A motor's power lead enters under a plastic cap, 21 × 26.5 mm, and its six cores go down into the body through a slot 8.4 × 4.4 mm and about 7.5 mm deep. The cap spans two joints in the body along which water can creep, so the slot itself must be sealed, to IP55.

From the slot's centre on the body's surface: two M3 screws stand 7 mm to either side; the 6.2 mm lead comes in from the front, 5.2 mm up; its cores are 1.4 mm thick. Inside, between 17 and 11.8 mm ahead of centre, the cap has a chamber 17 mm wide, 7.7 high at its sides and 9.2 under a 10.7 mm wide roof. The cap's skirt stands on the body and leaves 0.8 mm beneath its rim, within 19.4 × 24.9 mm. Under the lead, skirt and rim are cut away 6.6 mm wide, so that the cap can come down over it. Build 20,000 a year.

Three leak paths meet here: under the cap, round the lead and down the slot. One NBR moulding closes all three, so nothing can be left out at the bench.

A flat sheet, 19 × 24.5 × 1 mm, is squeezed to 0.8 mm under the rim. The cap stands on its skirt, so the screws can't crush it further.

A block 4 mm long fills the chamber in front, and presses the sheet down under the lead, where the cap has no rim. It is 0.5 mm oversize on each side and 0.2 mm at the roof (9.4 mm against 9.2), and its 5.9 mm hole grips the 6.2 mm lead. With 0.6 mm free before and behind, the squeezed rubber has somewhere to go.

Below, an 8 mm long grommet lines the slot, 0.15 mm oversize all round, with a chamfered tip to start it. Six separate 1.3 mm holes close on the 1.4 mm cores; a single hole would leave gaps between them. Water in the body's joints then stops at the slot's wall.

The part in CadQuery (millimetres):

```python
"""Cap seal. A flat seal with a block that the cap squeezes round the lead, and a grommet for the six cores."""

import cadquery as cq

SEAL_T, SEAL_FITTED = 1, 0.8  # flat seals, free and squeezed
SQUEEZE = (SEAL_T - SEAL_FITTED) / 2
THREADS = {2: (0.4, 1.6, 2.2), 2.5: (0.45, 2.05, 2.7), 3: (0.5, 2.5, 3.4), 4: (0.7, 3.3, 4.5)}
WIRE_SLOT_W, WIRE_SLOT_L = 4.4, 8.4
LEAD_CORE_D, WIRE_PITCH, WIRE_ROW = 1.4, 2.1, 1  # the power lead's six cores pass the slot in two rows
CAP_W, CAP_FRONT, CAP_REAR, CAP_H = 21, 19, 7.5, 10
CAP_EAVE, CAP_ROOF_W = 7.5, 12
CAP_SCREW_X = 7
CAP_WALL = 2
CAP_ROOF_T = 1.6
SEAL_INSET = 1
GRIP_L = 4
GRIP_ROOM = 0.6
GROMMET_L, GROMMET_SQUEEZE, CORE_PINCH = 8, 0.15, 0.1  # lines and seals the wire slot itself, whatever creeps along the body's joints
GRIP_SIDE, GRIP_TOP, LEAD_PINCH = 0.5, 0.1, 0.3  # the rubber round the lead is squeezed by a tenth to a fifth
POWER_LEAD_D, POWER_LEAD_H = 6.2, 5.2
CAP_SCREWS = [(-CAP_SCREW_X, 0), (CAP_SCREW_X, 0)]
WIRE_HOLES = [(column * WIRE_PITCH, row * WIRE_ROW) for column in (-1, 0, 1) for row in (-1, 1)]

GRIP_FRONT = CAP_WALL + GRIP_ROOM - CAP_FRONT
CAP_MIDDLE, CAP_L = (0, (CAP_REAR - CAP_FRONT) / 2), CAP_FRONT + CAP_REAR

grommet = (
    cq.Workplane("XY")
    .slot2D(WIRE_SLOT_L + 2 * GROMMET_SQUEEZE, WIRE_SLOT_W + 2 * GROMMET_SQUEEZE)
    .extrude(-GROMMET_L)
    .faces("<Z")
    .edges()
    .chamfer(2 * GROMMET_SQUEEZE)
)

seal = (
    cq.Workplane("XY")
    .center(*CAP_MIDDLE)
    .rect(CAP_W - 2 * SEAL_INSET, CAP_L - 2 * SEAL_INSET)
    .extrude(SEAL_T)
    .edges("|Z")
    .fillet(0.5)
    .union(grommet)
    .copyWorkplane(cq.Workplane("XY", origin=(0, 0, SEAL_T)))
    .pushPoints(WIRE_HOLES)
    .hole(LEAD_CORE_D - CORE_PINCH)
    .pushPoints(CAP_SCREWS)
    .hole(THREADS[3][2])
)

rim = SEAL_T - SQUEEZE
x, roof = CAP_W / 2 - CAP_WALL + GRIP_SIDE, CAP_ROOF_W / 2 - CAP_WALL / 3 + GRIP_SIDE
eave, top = rim + CAP_EAVE + CAP_WALL / 2 - CAP_ROOF_T + GRIP_TOP, rim + CAP_H - CAP_ROOF_T + GRIP_TOP
grip = (
    cq.Workplane("XZ", origin=(0, GRIP_FRONT, 0))
    .polyline([(-x, SEAL_T), (x, SEAL_T), (x - 0.15, eave), (roof, top), (-roof, top), (0.15 - x, eave)])
    .close()
    .extrude(-GRIP_L)
    .edges("|Y and (not <Z)")
    .fillet(0.8)
)
lead = (
    cq.Workplane("XZ")
    .center(0, POWER_LEAD_H + SQUEEZE)
    .circle((POWER_LEAD_D - LEAD_PINCH) / 2)
    .extrude(CAP_FRONT)
)

result = seal.union(grip).cut(lead)
```
